- A ring that presses a swivel ball into its seat, inside a phone holder for cars.
- Datum: the ball's centre, heights measured away from the seat.
- Ball: 15 mm.
- Bore round the ring: 19 mm wide at height 4.2, narrowing by 1° a side to a floor at 0.6 with an R0.4 corner.
- Above: a fixed steel plate at 5.0 with a 13 mm hole.
- Between ring and plate: two nested wave washers, 15.3 x 18.6 mm. They are 1.7 mm high when free and 0.4 when flat, and give 43 N/mm. They should push with 30 N; the parts round them give way by 0.2 mm under that load.
- Together with this give, moulding scatter and creep may let the ring sink by an estimated 0.8 mm. It must keep pressing.
- A 60 N push on the ball must not flatten the washers.
- -20 to 80 °C, 200,000 a year.

30 N takes 0.7 mm of the washers' height, so they must be 1.0 mm high in use. The washer face therefore lies at 4.2: 0.8 mm under the plate, plus the 0.2 mm that the parts give.

The ball side is an 18° cone, which turns 30 N into 30 / sin 18° = 97 N on the ball. The cone touches at height 2.3. The ring's lower face is at 1.7, 1.1 mm clear of the floor, so it doesn't land when it sinks by the expected 0.8 mm. The washers are then 1.6 mm high and still press, but with only about 4 N.

A collar 0.65 mm high stands inside the washers. On a hard push it meets the plate while the washers are still above their flat 0.4 mm.

The ring is moulded in PC-ABS along its axis. It has 0.15 mm of play a side in the bore, and a 0.5 mm chamfer clears the corner of the floor. A small flat on the rim keeps the gate mark off the bore.

The model, in CadQuery:

```python
"""Socket cap. It floats in the bore and hands the washer's push on to the ball.

Y is the axis and points away from the seat. The ball's centre lies at y = -1.3, so a height above it is y + 1.3.
"""

from math import cos, radians, tan
import cadquery as cq

DRAFT = 1
BALL_D = 15
BALL_Y = -1.3
CAP_CONE = -18
BORE_D, CAP_PLAY, CAP_GATE = 19, 0.15, 0.5  # a flat keeps the cap's gate mark off the bore
WASHER_BORE = 15.3
WASHER_HIGH, WASHER_BITE = 1, 0.2  # the pair is 1.7 high when free and gives 43 N a mm; cones and plate give way by the bite
CAP_Y, WASHER_Y, CAP_CHAMFER = 0.4, 2.9, 0.5  # the chamfer clears the round of the bore's floor
CAP_LIFT = 0.15
PLATE_Y = WASHER_Y + WASHER_HIGH - WASHER_BITE


def lean(length, angle):
    return length * tan(radians(angle))


def cone(y, angle):
    """The point at y on a cone that touches the ball."""
    return BALL_D / 2 / cos(radians(angle)) + lean(y - BALL_Y, angle), y


rim, collar_r, top = BORE_D / 2 - CAP_PLAY, WASHER_BORE / 2 - 0.1, PLATE_Y - CAP_LIFT
cap = (
    cq.Workplane("XY")
    .polyline([
        cone(CAP_Y, CAP_CONE),
        (rim - lean(WASHER_Y - CAP_Y, DRAFT) - CAP_CHAMFER, CAP_Y),
        (rim - lean(WASHER_Y - CAP_Y - CAP_CHAMFER, DRAFT), CAP_Y + CAP_CHAMFER),
        (rim, WASHER_Y),
        (collar_r, WASHER_Y),
        (collar_r, top),
        cone(top, CAP_CONE),
    ])
    .close()
    .revolve(360, (0, 0, 0), (0, 1, 0))
)
gate_flat = (
    cq.Workplane("YZ", origin=(BORE_D / 2 - CAP_GATE, 0, 0))
    .rect(2 * BORE_D, 2 * BORE_D)
    .extrude(BORE_D)
)

result = cap.cut(gate_flat)
```
